Three ring magnets, 60 mm outside, 32 mm inside and 24 mm high together, sit round the steel barrel of a vacuum gauge head, and their lower end needs a cover that also closes the gap under the head's outer can. The barrel is 31.3 mm in diameter and rises from a collar of 40 mm with two flats 36 mm apart; taking the collar's upper face as zero, the can's rim, 67 mm in diameter, hangs at 2.2 mm, and the magnets are pressed down towards the collar by a foam ring. The head may be 80 mm across and reach 70 °C, the maker's mould tools only open and shut, and 500 covers are wanted yearly.

A shallow dish, open at the top, can lie between collar and magnets and be held there by the magnets alone. It needs no screws or clips, and so no undercuts.

It is moulded in ABS, which stays firm at 70 °C. The tool opens along the axis, and the side wall has 1° of draft. Floor and wall are both 1.2 mm thick, so the part cools evenly. The floor is only squeezed between magnets and collar, and the stiff magnets bridge the part that overhangs.

The centre hole is 31.6 mm, 0.15 mm a side over the barrel, which centres the dish. The outside is 71 mm at the rim. Inside, the can's rim has 0.56 mm of room all round and hangs 1 mm above the floor, so the can never lifts or clamps the dish. The dish is 16 mm high and laps the can by 13.8 mm, which hides the magnets from the side.

The model, in FreeCAD:

```python
"""Base cap, drawn upside down: its rim is z = 0, and the face that lies on the collar is z = 16."""

import FreeCAD as App
import Part
from FreeCAD import Vector
from math import cos, radians, tan

BASE_D = 71
BASE_H = 16
BASE_WALL = 1.2
CAN_DRAFT = 1
BARREL = 31.3


def drafted_plug(r, height, radius):
    """A drafted solid with a rounded top edge."""
    cone = Part.makeCone(r, r - height * tan(radians(CAN_DRAFT)), height)
    top = [e for e in cone.Edges if e.CenterOfMass.z > height - 0.01]
    return cone.makeFillet(radius, top)


def cup(d, height, wall, radius):
    """A drafted cup that stands on its rim."""
    outer = drafted_plug(d / 2, height, radius)
    # the wall is measured square to the drafted side
    inner = drafted_plug(d / 2 - wall / cos(radians(CAN_DRAFT)), height - wall, radius - wall)
    return outer.cut(inner)


p = cup(BASE_D, BASE_H, BASE_WALL, BASE_WALL + 0.1)
p = p.cut(Part.makeCylinder(BARREL / 2 + 0.15, BASE_H + 2, Vector(0, 0, -1)))

result = p
Part.show(result)
```
